- **Job:** top and rear cover of a walk-behind machine's rear deck. It also steadies the steering sleeve against side load.
- **Datum:** steering axis at x = 0, x rearward, z up from the ground.
- **Side plates:** inner faces 234 mm apart. Their outline has its top at z = 565 and its rear at x = 190, with a 20 mm radius between. Their front edge is at x = -410.
- **Wheel arch:** a 6 mm sheet below, underside at z = 413, ending at x = 184.
- **Column:** 100 mm wide, on the centre line, passing up through the deck. Its back is at x = -185 at deck height.
- **Lift cylinders:** in front of the deck, 86.5 mm each side of centre. With the boom at its steepest, their backs come to x = -410 at deck height.
- **Steering sleeve:** 84 mm in diameter, upright at x = 0, welded in.
- **Cable:** a grommet for a 20 mm hole at x = -75, 70 mm right of centre.
- **Quantity:** 120 a year, for outdoor use.

Top and rear can be one sheet with a single bend, which saves a seam along the deck's most exposed edge. I use 6 mm S355, laser-cut and bent to 14 mm inside. That gives 20 mm outside, flush with the side plates' corners.

The sheet is 234 mm wide, so it fits between the side plates and is welded to both. Its rear flange reaches down to z = 413 and covers the end of the arch sheet. The top stops at x = -395, 15 mm short of the side plates' front edge, which leaves the lift cylinders that much room.

The column takes a slot 102 mm wide, open at the front, that ends at the column's back. Being open, it lets the deck slide on from behind once the column stands. A slot of the column's own 100 mm would have no play for that: a welded column that comes out a few tenths wider would jam. The welds bridge the 1 mm each side. The sleeve's hole is 84.4 mm: close enough to place the sleeve and weld it, loose enough to slide it in from below. The 20 mm cable hole is cut in the same laser pass.

The part in CadQuery (millimetres):

```python
"""Deck top. Drawn with y as the height above the ground and z to the machine's left; x is as in the brief."""

import cadquery as cq

SLIP = 0.4
DECK_Y, DECK_Z, DECK_UNDER, DECK_FRONT, TAIL_X, DECK_SIDE_T, DECK_T = 125, 565, 413, -410, 190, 8, 6
DECK_IN = DECK_Y - DECK_SIDE_T
BEND_R6 = 14
DECK_WAY = (-75, 70)
GROMMET_D = 20
COLUMN_Y = 50
COLUMN_PLAY = 1  # on each side, so that the deck slides onto a welded column; the welds bridge it
COLUMN_BACK = [(-221, 440), (-85, 910), (-93, 1035)]
SLEEVE_D = 84


def on_line(line, z):
    """Where the first stretch of a column wall passes the height z."""
    (x0, z0), (x1, z1) = line[:2]
    return x0 + (x1 - x0) * (z - z0) / (z1 - z0)


bend = BEND_R6 + DECK_T  # outside radius
sheet = (
    cq.Workplane("XY")
    .moveTo(TAIL_X, DECK_UNDER)
    .lineTo(TAIL_X, DECK_Z - bend)
    .tangentArcPoint((TAIL_X - bend, DECK_Z), relative=False)
    .lineTo(DECK_FRONT + 15, DECK_Z)
    .lineTo(DECK_FRONT + 15, DECK_Z - DECK_T)
    .lineTo(TAIL_X - bend, DECK_Z - DECK_T)
    .tangentArcPoint((TAIL_X - DECK_T, DECK_Z - bend), relative=False)
    .lineTo(TAIL_X - DECK_T, DECK_UNDER)
    .close()
    .extrude(DECK_IN, both=True)
)

column = (
    cq.Workplane("XY")
    .box(on_line(COLUMN_BACK, DECK_Z) - DECK_FRONT, 40, 2 * (COLUMN_Y + COLUMN_PLAY), centered=(False, True, True))
    .translate((DECK_FRONT, DECK_Z, 0))
)

top = cq.Workplane("XZ", origin=(0, DECK_Z, 0))
sleeve = top.circle((SLEEVE_D + SLIP) / 2).extrude(DECK_T)
grommet = top.center(DECK_WAY[0], -DECK_WAY[1]).circle(GROMMET_D / 2).extrude(DECK_T)  # way for the tiller's cable

result = sheet.cut(column).cut(sleeve).cut(grommet)
```
